The lower half of a drone's battery case. Height zero is the joint with the lid; y = 0 is the rotors' middle, nose toward -y.

The lid's outline there is 44.5 mm wide, from y = -123.5 to 25.5, with corners of 6 mm radius in front and 13 behind. Its tongue, 0.8 thick and 1.2 deep, runs round the cells' room, 1 mm inside the skin. The cells are a block 38 x 110 x 43.8 mm, its long edges rounded to 3 mm, centred at y = -51, 414 g. A board 1.6 mm thick stands behind them from y = 9, 37 wide. A contact board lies at height zero in the nose, which rain can enter.

The case rests on a 2 mm pad at -27 with 12 mm holes, over a 2 mm deck with 10 mm holes, both at (0, -97) and (0, -3), and must find them by feel. Two 4 mm leads, 7.2 apart, slope down out of the tail, with seven 0.8 mm cores side by side under them. Cells may gas; showers must stay out. 6,000 a year.

Lithium cells call for a flame-retardant shell, and a sealed joint without screws calls for a plastic that welds. PC-ABS V0 does both and moulds well at 1.8 mm walls.

A cross wall in front of the cells splits off the wet nose, which drains through two 2 mm holes. The lid's tongue drops into a rebate 0.85 mm wide round the cells' room, where it is welded. A 2 mm breather in the floor at y = 12.5 takes a membrane, so warming air and slow gassing don't load the weld. It is no relief for a cell that bursts, which gives off litres within seconds: the case then splits, so the pack must be charged attended and in a fireproof place.

Two hollow keys, 9.5 mm across, pass through pad and deck. Their tips taper to 5 mm and find the holes from 2 mm off; then the keys take sideways knocks. Hollow, they don't sink.

A notch 14 mm wide and 8 high in the lower tail edge lets the leads out and holds sealant. Ribs 1 mm thick carry the contact board and back the upright board; their roots are rounded.

The part in build123d (millimetres):

```python
"""Pack tub."""

import math
from build123d import *

ON_BASE = (Align.CENTER, Align.CENTER, Align.MIN)
SIDES = (1, -1)
TOP_T = 2
PAD_T = 2
KEYS = [(0, -97), (0, -3)]
KEY_HOLE = 10
BOARD_T = 1.6
PACK_HALF, PACK_NOSE, PACK_TAIL, PACK_WALL, PACK_EDGE = 22.25, -123.5, 25.5, 1.8, 4.5
TUB_H = 27
TONGUE_H = 1.2
TONGUE_T = 0.8
RIB_T = 1
WALL_ROOT_R, RIB_ROOT_R = PACK_WALL / 2, RIB_T / 2  # where the cross wall and the ribs meet the skin
TUB_END = (0.5, 9, 1.5, 12)
NOSE_R = 6
TAIL_R = 13
CELL_SIZE = (38, 110, 7.3)
CELL_Y = -51
NOSE_FOAM = (36, 2, 40)
TAB_FOAM = (4, 5, 40)
CROSS_Y = CELL_Y - CELL_SIZE[1] / 2 - NOSE_FOAM[1] - PACK_WALL / 2  # the wall that closes the cells' room in front
MONITOR_Y = CELL_Y + CELL_SIZE[1] / 2 + TAB_FOAM[1]
REAR_RIB_X = 17
DRAIN_D = 2
DRAINS = [(s * 10, -111.5) for s in SIDES]
BREATHER_D = 2
BREATHER_AT = (0, 12.5)
KEY_D, KEY_L, KEY_TIP_D, KEY_TIP_L = KEY_HOLE - 0.5, PAD_T + TOP_T, 5, 3
PORT_W = 14
PORT_Y = 18.5
PORT_H = 8


def both_sides(half):
    """The corners of a symmetric outline from those of its right half."""
    return half + [(-x, y, r) for x, y, r in reversed(half)]


def outline(corners):
    """A face through corners (x, y, radius)."""
    with BuildSketch() as sketch:
        Polygon(*[(x, y) for x, y, _ in corners], align=None)
        for x, y, r in corners:
            if r:
                fillet(sketch.vertices().sort_by_distance((x, y, 0))[0], r)
    face = sketch.face()
    return face if face.normal_at().Z > 0 else -face


def turned(profile):
    """Revolves the points (diameter, z) into the part that is being built."""
    with BuildSketch(Plane.XZ) as section:
        Polygon(*[(d / 2, z) for d, z in profile], align=None)
    revolve(section.sketch, axis=Axis.Z)


def pack_body(height, end, inset=0.0):
    """One half of the pack's skin, or with an inset the room in it, from the seam to height (negative for the tub)."""
    side, nose, tail, corner = end
    share, fore, aft = 1 - inset / abs(height), math.hypot(1, nose / height), math.hypot(1, tail / height)
    plans = [outline(both_sides([(PACK_HALF - inset - side * f, PACK_NOSE + inset * (fore if f else 1) + nose * f, NOSE_R - inset),
                                 (PACK_HALF - inset - side * f, PACK_TAIL - inset * (aft if f else 1) - tail * f, TAIL_R + (corner - TAIL_R) * f - inset)])) for f in (0, share)]
    with BuildPart() as part:
        loft([plans[0], Pos(0, 0, height * share) * plans[1]], ruled=True)
        fillet(part.edges().group_by(Axis.Z)[-1 if height > 0 else 0], PACK_EDGE - inset)
    return part.part


def cell_room(grow):
    """The plan of the cells' room at the seam. The lid's tongue runs all round it, in the tub's rebate."""
    half = PACK_HALF - PACK_WALL + grow
    return outline(both_sides([(half, CROSS_Y + PACK_WALL / 2 - grow, WALL_ROOT_R + grow), (half, PACK_TAIL - PACK_WALL + grow, TAIL_R - PACK_WALL + grow)]))


def ribs(spans, height):
    """Drafted ribs (x, y, width, length, z of the free edge) that stand in a half of the skin."""
    with BuildPart() as part:
        for x, y, width, length, edge in spans:
            with BuildSketch(Plane.XY.offset(edge)):
                with Locations((x, y)):
                    Rectangle(width, length)
            extrude(amount=height - edge, taper=-0.5)
    return part.part


def ribbed_room(height, end, cross_t, thin_ribs):
    """The room in one half of the skin, less the cross wall and the ribs, each with rounded roots."""
    room, cross_wall = pack_body(height, end, PACK_WALL), ribs([(0, CROSS_Y + (PACK_WALL - cross_t) / 2, 2 * PACK_HALF, cross_t, 0)], height)
    with BuildPart() as part:
        add(room)
        for rib, radius in ((cross_wall, WALL_ROOT_R), (thin_ribs, RIB_ROOT_R)):
            add(rib, mode=Mode.SUBTRACT)
            fillet(part.edges(Select.NEW).filter_by(lambda edge: edge.center().Z / height > 0.25), radius)
    return part.part


def tub_ribs():
    """A rib that braces the cross wall and carries the contact board, and two that back the upright board."""
    back = MONITOR_Y + BOARD_T + 0.3
    return ribs([(0, (PACK_NOSE + CROSS_Y) / 2, RIB_T, CROSS_Y - PACK_NOSE, 0),
                 *[(s * (REAR_RIB_X + PACK_HALF) / 2, back + RIB_T / 2, PACK_HALF - REAR_RIB_X, RIB_T, -2) for s in SIDES]], -TUB_H)


def pack_keys():
    """Two tapered keys under the tub find the deck's holes from 2 mm off, and take the pack's knocks."""
    with BuildPart() as key:
        turned([(0, 0), (KEY_D + 1.6, 0), (KEY_D, -0.8), (KEY_D - 0.1, -KEY_L), (KEY_TIP_D, -KEY_L - KEY_TIP_L), (0, -KEY_L - KEY_TIP_L)])
    return [Pos(*at, -TUB_H) * key.part for at in KEYS]


def lead_port(grow=0.0):
    """The room of the notch in the tub's lower rear edge, where the leads leave."""
    with BuildPart() as part:
        with BuildSketch(Plane.XY.offset(PORT_H + grow - TUB_H)):
            with Locations((0, PORT_Y - grow)):
                RectangleRounded(PORT_W + 2 * grow, PORT_W, 1, align=(Align.CENTER, Align.MIN))
        extrude(amount=-PORT_H - grow - 1, taper=-1)
    return part.part


skin, room = pack_body(-TUB_H, TUB_END), ribbed_room(-TUB_H, TUB_END, PACK_WALL, tub_ribs())
keys, port, rebate = pack_keys(), lead_port(), cell_room(TONGUE_T + 0.05)
with BuildPart() as hollow:
    turned([(0, PACK_WALL), (KEY_D - 2 * PACK_WALL + 0.2, PACK_WALL), (KEY_D - 2 * PACK_WALL, 0.6 - KEY_L), (KEY_TIP_D - 2, PACK_WALL - KEY_L - KEY_TIP_L), (0, PACK_WALL - KEY_L - KEY_TIP_L)])
with BuildPart() as part:
    add([skin, *keys])
    add([room, port], mode=Mode.SUBTRACT)
    extrude(rebate, amount=-TONGUE_H, mode=Mode.SUBTRACT)
    with Locations(*[(*at, -TUB_H) for at in KEYS]):
        add(hollow.part, mode=Mode.SUBTRACT)
    with Locations(*[(*at, -TUB_H) for at in DRAINS]):
        Cylinder(DRAIN_D / 2, TUB_H, align=ON_BASE, mode=Mode.SUBTRACT)
    with Locations((*BREATHER_AT, -TUB_H)):
        Cylinder(BREATHER_D / 2, PACK_WALL, align=ON_BASE, mode=Mode.SUBTRACT)

result = part.part
```
